Each fork of a pallet truck has a light sensor in its tip that looks forward through a 20 mm hole. Design the holder for it. We build 120 forks a year.

The sensor is an M18 x 1 barrel, 60 mm long and 45 g, with two nuts 22 mm across flats and 4 mm thick. Measured from the fork's top face, the hole's centre is 32 mm down. The top sheet is 6 mm of structural steel, and the fork is 58 mm deep and open below. Nothing may hang out of the fork, because it travels only 28 mm above the floor. The tip knocks against pallets, so the sensor has to keep its aim and be replaceable from below.

A flat tab hanging from the underside of the top sheet puts the sensor on its axis with one weld. It is laser-cut from 4 mm S235, stiff enough for a 45 g sensor under knocks.

The tab starts at the sheet's underside, 6 mm down, and ends at 48 mm, so its lower edge stays 10 mm inside the fork. The hole is 18.5 mm, centred 32 mm down. Its 0.5 mm of play lets the barrel be centred on the window before the nuts are tightened, one on each face. That also sets the sensor's depth, and it comes out again with one nut off.

The width is 32 mm. A 22 mm nut measures 25.4 mm over its corners, so it bears fully with 3 mm to spare each side. The lower corners are rounded to 8 mm.

The model, in FreeCAD:

```python
"""Sensor tab, drawn lying flat: y = 0 is the fork's top face, y points up in the fork, and the thickness along z runs lengthwise in it."""

import FreeCAD as App
import Part
from FreeCAD import Vector

FORK_T = 6
TIP_SENSOR_Z = -32
SENSOR_TAB_T = 4

t = SENSOR_TAB_T
bottom = TIP_SENSOR_Z - 16

piece = Part.makeBox(32, -FORK_T - bottom, t, Vector(-16, bottom, 0))
corners = [e for e in piece.Edges
           if e.BoundBox.ZLength > t / 2 and abs(e.CenterOfMass.y - bottom) < 0.01]
piece = piece.makeFillet(8, corners)

hole = Part.makeCylinder(18.5 / 2, t + 2, Vector(0, TIP_SENSOR_Z, -1))

result = piece.cut(hole)
Part.show(result)
```
